- Keeps a sleeve or an elbow from pressing an instrument's emergency stop by accident, yet leaves it open to a palm.
- The stop switch has a 22 mm threaded neck, 16 long, which passes through a 2 mm panel and takes a nut 5 thick. What is clamped between collar and panel may add up to 6.
- From the underside of its 30 mm collar, the button's top stands 34 high. The button is 40 across and travels 4 inward at 20 N.
- The panel's face is flat round the switch. The flat ends 30 above the switch's axis, where the edge rounds over within another 4, and 35.7 below it.
- Another button's head begins 60 to one side.
- Hands, wiping with alcohol, room temperature.
- 30 a year.

A plain ring round the button does this job. At 30 a year a mould can't pay, so it is turned from acetal bar, which is tough and bears wiping with alcohol.

The switch holds it. Its floor is 3 thick with a 22.3 hole, and is clamped between collar and panel, so the guard needs no screws of its own.

The ring is 39.5 high. Above its floor that leaves 36.5, so the rim stands 2.5 over the released button: a flat object rests on the rim, while a palm still pushes in. The 54 bore leaves 7 all round the button for fingers.

Outside it tapers from 65 at the foot to 61, which stays inside the panel's outline, though the foot overhangs the flat by 2.5 at the top. The wall is 3.5 at the rim, whose outer edge is rounded to 2 for the hand.

CAD program (CadQuery, mm):

```python
"""Stop guard."""

import cadquery as cq

GUARD_D = (65, 61)
GUARD_L = 39.5
GUARD_FLOOR = 3
STOP_HOLE, GUARD_BORE, GUARD_RIM_R, GUARD_FLOOR_R = 22.3, 54, 2, 1

foot, rim = (d / 2 for d in GUARD_D)

bore = (
    cq.Workplane("XY", origin=(0, 0, GUARD_FLOOR))
    .circle(GUARD_BORE / 2)
    .extrude(GUARD_L - GUARD_FLOOR)
    .faces("<Z")
    .edges()
    .fillet(GUARD_FLOOR_R)
)

result = (
    cq.Workplane("XZ")
    .polyline([(0, 0), (foot, 0), (rim, GUARD_L), (0, GUARD_L)])
    .close()
    .revolve(360, (0, 0), (0, 1))
    .faces(">Z")
    .edges()
    .fillet(GUARD_RIM_R)
    .cut(bore)
    .faces("<Z")
    .workplane(origin=(0, 0, 0))
    .hole(STOP_HOLE)
)
```
